- Holds the standing end of a flexible conduit that hangs in a loop between a column and a lifting carriage.
- It is fixed to the column's flat back, which has two M8 threads, 56 apart on a level line. Datum: the column's face, and a level 36 below those threads.
- The conduit leaves straight down, midway between the threads. Its axis must be 46 from the column, in line with the moving end.
- The conduit's fitting has an M32 x 1.5 thread and a collar of 44 below. A lock nut, 41 across flats and 7 high, goes on from above and needs a spanner.
- Load: a few kilograms of cable and hose, always moving; 300 N if the loop catches.
- Six a year.

An angle bent from one piece of 4 mm S235 gives a face for the column and a shelf for the fitting, with no weld. It is laser-cut, bent once and painted.

The shelf is 78 mm deep, with a 32.5 mm hole centred 46 mm from the column. That leaves nearly 16 mm of sheet outside the hole, and the fitting's collar bears all round. The upright is 55 mm high. Its two 9 mm holes are 36 mm above the shelf's underside, so the screw heads stay well above the lock nut, which ends at 11 mm.

The width of 90 mm covers the screws' 56 mm spacing with 17 mm at each side. If the loop catches, 300 N x 46 mm over 240 mm3 is 58 MPa at the bend, so it will not sag under a moving conduit.

The model, in CadQuery:

```python
"""Fixed hanger."""

import cadquery as cq

CLEAR = {4: 4.5, 5: 5.5, 6: 6.6, 8: 9, 10: 11, 12: 13.5, 14: 16, 16: 18}  # ISO 273 medium up to M12; the last two are 0.5 wider
BEND_R = {2: 2, 4: 5, 5: 5, 6: 8, 10: 12}  # inside radius by thickness
CONDUIT_THREAD = 32
CONDUIT_STAND = 46
HANGER_T, HANGER_H, HANGER_REACH, HANGER_W, HANGER_SCREW_Z = 4, 55, 78, 90, 36
FIXED_HANGER_SCREW_X = 28

screws = (FIXED_HANGER_SCREW_X, -FIXED_HANGER_SCREW_X)

part = (
    cq.Workplane("YZ")
    .polyline([
        (0, 0),
        (HANGER_REACH, 0),
        (HANGER_REACH, HANGER_T),
        (HANGER_T, HANGER_T),
        (HANGER_T, HANGER_H),
        (0, HANGER_H),
    ])
    .close()
    .extrude(HANGER_W / 2, both=True)
    .edges(cq.selectors.NearestToPointSelector((0, HANGER_T, HANGER_T)))
    .fillet(BEND_R[HANGER_T])
    .edges(cq.selectors.NearestToPointSelector((0, 0, 0)))
    .fillet(BEND_R[HANGER_T] + HANGER_T)
)

conduit_hole = (
    cq.Workplane("XY")
    .center(0, CONDUIT_STAND)
    .circle((CONDUIT_THREAD + 0.5) / 2)
    .extrude(HANGER_T)
)
screw_holes = (
    cq.Workplane("XZ")
    .pushPoints([(x, HANGER_SCREW_Z) for x in screws])
    .circle(CLEAR[8] / 2)
    .extrude(-HANGER_T)
)

result = part.cut(conduit_hole).cut(screw_holes)
```
